Six screws hold down the plastic canopy of a spraying drone, and at four of them I need a small fitting on the outside: 400 a year.

The canopy's skirt is 2 mm thick, flat at these points and leaning 3 degrees inward. A 3.4 mm hole passes through it, 11.3 mm above the rim. Behind the hole is a fixed M3 thread, square to the skirt. Tightening the screw has to bring the canopy to its right height, so that its rim squeezes a 2 mm sponge seal below by 0.6 mm. With the screws out, the user lifts the canopy by these fittings with bare fingers; allow 20 N on each.

The skirt is vacuum formed, so its surface varies by a few tenths of a millimetre. The fitting lives in sun, rain and pesticide mist, and stays on the canopy when that comes off.

Two jobs share one piece: centring the canopy on its screw, and giving a finger something to pull.

The base is 26 x 14 x 3 mm, with a 3.4 mm hole countersunk to 6.72 mm for an M3 screw. As the screw tightens, its cone pulls the fitting into line with the fixed thread and carries the canopy down with it. The hole's clearance leaves it only the last 0.2 mm: a hand first presses the canopy onto its seal until the screw goes in. A button-headed screw would leave the canopy wherever the clearance let it lie.

Along the upper edge a lip, 3 mm thick, stands 5 mm above the base, and a finger hooks under it.

The base is bonded with 0.8 mm acrylic foam tape, which takes up the formed wall's unevenness. Over about 347 mm², 20 N is only 0.06 MPa in shear. But the finger pulls about 6 mm out from the tape, and these 120 N·mm, over a section modulus of 800 mm³, also peel at the lower edge with 0.15 MPa. Acrylic foam tape bears about 0.5 MPa in a short pull, so it holds. Under the closed seal's steady push it can creep; the skirt's own hole then stops against the screw after 0.2 mm, and 0.4 mm of squeeze is left. That misses the 0.6 mm asked for, so the tape must give way to a gap-filling two-part methacrylate adhesive on roughened faces: it takes up the same unevenness, but sets hard and holds the canopy where the cone has drawn it. The lower edge ends 4.3 mm above the rim, clear of the seal.

At 400 a year, sintered PA12 needs no mould and is tough enough for the thin lip.

CAD program (FreeCAD, mm):

```python
"""Canopy clip. Bonded to the skirt. Its screw's cone draws the canopy the last 0.2 mm down onto the seal, and a finger lifts the canopy by its lip.
Drawn lying on its back: z points out of the skirt and y up it, from the screw's axis on the bonded face."""

import FreeCAD as App
import Part
from FreeCAD import Vector

CLEAR = {3: 3.4, 4: 4.5, 5: 5.5, 6: 6.6}  # ISO 273 clearance holes
CLIP_L, CLIP_H, CLIP_T, CLIP_LIP, CLIP_SINK = 26, 14, 3, 8, 6.72  # countersunk for ISO 10642 M3

part = Part.makeBox(CLIP_L, CLIP_H, CLIP_LIP, Vector(-CLIP_L / 2, -CLIP_H / 2, 0))
corners = [e for e in part.Edges if e.BoundBox.ZLength > CLIP_LIP / 2]
part = part.makeFillet(3, corners)

part = part.cut(Part.makeBox(CLIP_L, CLIP_H, CLIP_LIP, Vector(-CLIP_L / 2, -CLIP_H / 2 - CLIP_T, CLIP_T)))

sink = (CLIP_SINK - CLEAR[3]) / 2
part = part.cut(Part.makeCone(CLEAR[3] / 2, CLIP_SINK / 2, sink, Vector(0, 0, CLIP_T - sink)))
part = part.cut(Part.makeCylinder(CLEAR[3] / 2, CLIP_T))

result = part.removeSplitter()
Part.show(result)
```
